On the tail of a servo motor's shaft, the rotor of the position sensor must sit a fixed distance behind a shoulder. Design the piece that sets this distance.

The shaft steps down from 20 to 15 mm; take that shoulder as datum. It has a 0.5 mm chamfer, so its flat face ends at 19 mm diameter. The sensor's rotor, bore 15 and outside 30, must begin 9 mm behind it. An M12 x 1 nut, tightened to 8 N m, clamps rotor and piece against the shoulder. They turn together at up to 4,500 rpm.

A fixed wall with a 38 mm hole surrounds this place. The chamber is dry and reaches about 95 °C, and nobody will look in again for years. One per motor, 5,000 a year.

A plain ring does this, turned from 303 stainless bar and parted off. The steel cuts freely and needs no coating against rust.

Length is the size that matters: 9 mm, faced on both ends so that the rotor is clamped square. The bore is 15.1 mm and slides over the 15 mm seat without fitting work. The outside is 20 mm, level with the shaft's larger step and well clear of the 38 mm hole.

The nut clamps with roughly 8/(0.2 x 0.012) = 3,300 N. After its 0.3 mm chamfers the ring meets the shoulder between 15.7 and 19 mm, on 90 mm². The pressure there is 37 MPa, which the steel carries easily. The chamfers also keep burrs out of the clamped faces.

CAD program (build123d, mm):

```python
"""Resolver spacer."""

from build123d import *

RESOLVER_X = 230
RESOLVER_BORE = 15
SPACER_X = 221
SPACER_D, SPACER_BORE, SPACER_EDGE = 20, RESOLVER_BORE + 0.1, 0.3
bore = SPACER_BORE
outside = SPACER_D
length = RESOLVER_X - SPACER_X
edge = SPACER_EDGE

with BuildPart() as ring:
    with BuildSketch():
        Circle(outside / 2)
        Circle(bore / 2, mode=Mode.SUBTRACT)
    extrude(amount=length)
    if edge:
        chamfer(ring.edges().filter_by(GeomType.CIRCLE), edge)

result = ring.part
```
